- Connects a robot's last joint to a force sensor and shields that sensor. 60 a year.
- Datum: the housing's open end at the joint; depths run toward the tool.
- Joint output: spigot 52.94 mm in diameter, its end 9 mm deep, with six radial M3 threads at 4.5 mm, one of them 6° out of pitch. The joint's 63 mm barrel stands 0.5 mm off and turns relative to this part.
- A rubber band, 58 mm bore and 8 mm wide, must cover the screw heads.
- Sensor: 50 mm in diameter, top face at 24 mm, three M3 threads on a 34 mm circle, a 3 mm dowel at 20 mm radius.
- Tool flange behind the sensor: boss 58.6 mm across from 35.1 mm, rim 63 mm across from 43.1 mm. Nothing but the sensor may touch it.
- An M8 panel connector faces sideways; cores arrive on the axis.
- Load: 30 N at the tool, 11 N m peak. Splashes.

Every newton must pass through the sensor, or it reads low. The housing therefore holds the sensor on an inner web and surrounds it with a skirt that stops 0.4 mm short of the tool flange, both radially and lengthwise. That gap is open, so the sensor itself must stand the splashes. Between a bare sensor and the web, water would creep through the dowel's slot to the cores and the back of the connector. The top 2 mm of the sensor's side is therefore coated with neutral-cure silicone sealant, which doesn't corrode contacts, before it enters its seat. The seat's edge wipes the surplus into a bead all round, outside every hole in the web; the top face, which carries the load, stays dry. The coat is renewed whenever the sensor has been out. Water could also come up through the sensor, past its screws to the tool flange, whose heads are sunk in its top face. The flange's designer is therefore asked for the same coat on the 1.5 mm of the sensor's side that sits in the flange.

Nearly everything is round, so it is turned from 6061 bar, 63 mm across to match the joint and 42.7 mm long. The web is 4 mm thick with a 12 mm hole for the cores. Three M3 screws on the 34 mm circle carry the 11 N m with 11 / (3 × 0.017) = 216 N each. A 2 mm deep seat centres the sensor, and a slot for its dowel only sets the angle, so the two do not fight.

At the joint end, a 53 mm socket takes the spigot. Outside it the diameter drops to 60 mm for 9 mm, which seats the band over the countersunk screws.

The wall beside the room above the web is 8.5 mm thick, enough for the connector's M8 thread. A 12 mm spot face gives the connector a flat seat. The skirt carries no load and is 1.8 mm thick.

CAD program (CadQuery, mm):

```python
"""Tool housing. z = 0 is its open end at the joint; the tool lies toward -z, so a depth of 24 is at z = -24."""

import math
import cadquery as cq

CLEARANCE = 3.4  # M3, ISO 273 medium
SUNK_HEAD = 2.24  # ISO 10642, head over thread diameter
DOWEL_SLOT = 2  # a dowel that only clocks a piece meets a slot, so much longer than wide
SMALL_DOWEL_D = 3
LEAD_IN = 0.5
EDGE_BREAK = 0.3  # on cut edges that a hand meets
TOOL_REACH = 92.1

R = 31.5  # barrel
AXIS_Z = 42  # the neck's axis
SCREWS = 6  # in each ring of screws
NECK_R = R - 1.5
SOCKET_R = R - 5

JOINT_GAP = 0.5
SOCKET_L = 9
RADIAL_SUNK = 0.3
ODD_SCREW = 6  # one screw of each socket stands so many degrees out of pitch, so that the two sides fit one way only
TOOL_L = TOOL_REACH - AXIS_Z - JOINT_GAP
TOOL_D = 63
TOOL_RIM = 6.5
TOOL_BOSS_R = 29.3
TOOL_PLAY = 0.4
TOOL_WEB, TOOL_SOCKET_Z, TOOL_SPOT = (20, 24), 15.5, 0.8
SENSOR_R = 25
SENSOR_TOP_R = 17
SENSOR_PIN_R = 20


def broken_edge(r, z):
    """The corner of a half section where a diameter ends in a face that looks up."""
    return [(r, z - EDGE_BREAK), (r - EDGE_BREAK, z)]


def socket_wall(z=0):
    """A socket's wall, from its mouth at z down to its floor."""
    return [(SOCKET_R + LEAD_IN, z), (SOCKET_R, z - LEAD_IN), (SOCKET_R, z - SOCKET_L)]


TOOL_ROOM_R, TOOL_WAY_R = 23, 6
TOOL_HOUSING_L = TOOL_L - TOOL_RIM - TOOL_PLAY
TOOL_HOUSING_SECTION = [
    (TOOL_BOSS_R + TOOL_PLAY, -TOOL_HOUSING_L),
    (TOOL_D / 2 - EDGE_BREAK, -TOOL_HOUSING_L),
    (TOOL_D / 2, EDGE_BREAK - TOOL_HOUSING_L),
    *broken_edge(TOOL_D / 2, -SOCKET_L),
    (NECK_R, -SOCKET_L),
    *broken_edge(NECK_R, 0),
    *socket_wall(),
    (TOOL_ROOM_R, -SOCKET_L),
    (TOOL_ROOM_R, -TOOL_WEB[0]),
    (TOOL_WAY_R, -TOOL_WEB[0]),
    (TOOL_WAY_R, -TOOL_WEB[1]),
    (SENSOR_R + 0.03, -TOOL_WEB[1]),
    (SENSOR_R + 0.03, -TOOL_WEB[1] - 2),
    (TOOL_BOSS_R + TOOL_PLAY, -TOOL_WEB[1] - 2),
]  # silicone seals the sensor's side in its 2 mm seat

part = cq.Workplane("XZ").polyline(TOOL_HOUSING_SECTION).close().revolve(360, (0, 0, 0), (0, 1, 0))

# The screw holes round the socket, which the band covers
angles = [180 / SCREWS + 360 * k / SCREWS for k in range(SCREWS)]
angles[0] += ODD_SCREW
for angle in angles:
    x, y = math.cos(math.radians(angle)), math.sin(math.radians(angle))
    face = cq.Plane(origin=(NECK_R * x, NECK_R * y, -SOCKET_L / 2), xDir=(0, 0, 1), normal=(x, y, 0))
    part = part.copyWorkplane(cq.Workplane(face)).cskHole(
        CLEARANCE, SUNK_HEAD * 3 + 2 * RADIAL_SUNK, 90, depth=NECK_R - SOCKET_R + 0.5
    )

# sensor
web_t = TOOL_WEB[1] - TOOL_WEB[0]
part = (
    part.copyWorkplane(cq.Workplane("XY", origin=(0, 0, -TOOL_WEB[0])))
    .polarArray(SENSOR_TOP_R, 30, 360, 3)
    .hole(CLEARANCE, web_t)
)

# sensor pin
pin_slot = (
    cq.Workplane("XY", origin=(-SENSOR_PIN_R, 0, -TOOL_WEB[1]))
    .slot2D(DOWEL_SLOT + SMALL_DOWEL_D, SMALL_DOWEL_D)
    .extrude(web_t)
)
part = part.cut(pin_slot)

# tool socket
part = part.copyWorkplane(cq.Workplane("XZ", origin=(0, -TOOL_D / 2, -TOOL_SOCKET_Z))).cboreHole(
    8, 12, TOOL_SPOT, depth=9.5
)

result = part
```
